Two sheet-steel boxes ride on a robot's carriage. Screws hold them at the rear; we need something to hold down their fronts. Each box gets two of these, 110 mm to either side of its middle. The box front is vertical, 1.5 mm steel. In the deck there is an M6 thread 19 mm in front of it at each place. One box has a door that covers its front from 36 mm above the deck upward and must come off freely. When the carriage brakes, a box can pull each holder upward with up to 100 N. The fitter works from above with a hex key, and the boxes must come off again for service. That makes 800 a year.

A small angle fixed to the box and screwed to the deck does this. It is 3 mm DC01, 30 mm wide, laser-cut with its hole and bent once. The upright is welded to the box front, so only one screw per angle has to be undone when the box comes off.

Both legs are 30 mm. The upright therefore ends 6 mm below the door. The foot carries a 6.6 mm hole 19 mm out from the box. The bend, with 3 mm inside radius, ends 6 mm out, and the M6 head starts 14 mm out, so the head lies flat and a key comes straight down on it.

At 100 N the foot bends as a short arm: 100 × 19 = 1,900 N mm on a section of 30 × 3² / 6 = 45 mm³, or 42 MPa, which soft sheet steel stands easily. In 1.5 mm sheet like the box it would be four times as much, 169 MPa, close to where such steel yields.

CAD program (FreeCAD, mm):

```python
"""Enclosure angle."""

import FreeCAD as App
import Part
from FreeCAD import Vector

M6_CLEAR = 6.6  # clearance holes ISO 273
ANGLE_T, ANGLE_W, ANGLE_PATH = 3, 30, [(-30, 0), (0, 0), (0, 30)]  # hold each front down
ANGLE_SCREW = (0, -19)


def folded(path, t, width):
    """A sheet that lies to the left of path, bent at an inner radius of its thickness."""
    start, bend, end = [Vector(0, y, z) for y, z in path]
    up, back = Vector(0, 0, t), Vector(0, -t, 0)
    inner = bend + up + back
    profile = Part.makePolygon([start, bend, end, end + back, inner, start + up, start])
    profile.translate(Vector(-width / 2, 0, 0))
    sheet = Part.Face(profile).extrude(Vector(width, 0, 0))
    for corner, radius in ((inner, t), (bend, 2 * t)):
        edges = [e for e in sheet.Edges if e.CenterOfMass.distanceToPoint(corner) < 1e-4]
        sheet = sheet.makeFillet(radius, edges)
    return sheet


angle = folded(ANGLE_PATH, ANGLE_T, ANGLE_W)
x, y = ANGLE_SCREW
angle = angle.cut(Part.makeCylinder(M6_CLEAR / 2, ANGLE_T + 2, Vector(x, y, -1)))

result = angle
Part.show(result)
```
